When a new water filter capsule fills, air stays trapped beside its membrane. The user lets it out at a small stub on the capsule's side, then shuts the stub again. This cap does both.

- The stub is medical PP with an M6 × 0.75 outside thread over its last 7 mm. It stands 7.8 mm out from the capsule's wall.
- A 1.8 mm hole runs along its axis and opens in the flat end.
- Half a turn must let air out, with the cap still held safely on its thread.
- Closed, it holds up to 6 bar.
- It is turned with wet or gloved fingers, without tools.
- It touches ultrapure water, so nothing may leach from it.
- Quantity: 2,000 a year.

A loose seal in so small a cap could be lost and would be one more material in the water. Here the cap itself seals: a 45° cone inside its closed end presses into the rim of the hole. Screwed home it overlaps the rim by 0.05 mm, which the PP takes up. The floor round the cone stays 0.4 mm clear of the stub, so nothing stops the cap before the cone seats. At 6 bar the water pushes on it with only 0.6 × 2.5 = 1.5 N.

Half a turn backs it off 0.375 mm. That opens a gap of about 0.2 mm round the cone, and the air leaves along the thread. More than eight turns still hold the cap.

It is injection moulded in medical PP, the stub's own material, with the thread formed on a core that unscrews. The outside is 9 mm across, which leaves about 1.4 mm of wall over the thread; the end is 1.3 mm thick. Six ribs stand 0.4 mm proud to give wet fingers a grip.

CAD program (FreeCAD, mm):

```python
"""Vent cap. Its cone shuts the vent's hole; half a turn lets the air out along the thread."""

import math
import FreeCAD as App
import Part
from FreeCAD import Vector

Z = Vector(0, 0, 1)
CORNERS = ((-1, -1), (1, -1), (1, 1), (-1, 1))
VENT_D = 6
VENT_L = 7


def slope(degrees):
    return math.tan(math.radians(degrees))


def polygon(points):
    """A closed wire through the points."""
    return Part.makePolygon(points + points[:1])


def spun(*outline):
    """An outline of (r, z), turned about z."""
    return Part.Face(polygon([Vector(r, 0, z) for r, z in outline])).revolve(Vector(), Z, 360)


def rib(at, thick, wide, long):
    """An upright rib with draft; it is thick along x."""
    outlines = []
    for h in (0, long):
        x, y = thick / 2 - h * slope(0.8), wide / 2 - h * slope(0.8)
        outlines.append(polygon([at + Vector(s * x, t * y, h) for s, t in CORNERS]))
    return Part.makeLoft(outlines, True, True)


floor, bite = VENT_L + 0.4, 0.05  # screwed home, the cone presses into the hole's rim
cap = spun((VENT_D / 2, 0), (4.5, 0), (4.35, floor + 1.3), (0, floor + 1.3), (0, VENT_L - 0.4),
           (0.5 + bite, VENT_L - 0.4), (1.3 + bite, floor), (VENT_D / 2, floor))
grip = rib(Vector(4.3, 0, 0), 1.2, 1.2, floor + 0.8)
cap = cap.multiFuse([grip.rotated(Vector(), Z, 60 * k) for k in range(6)]).removeSplitter()

result = cap
Part.show(result)
```
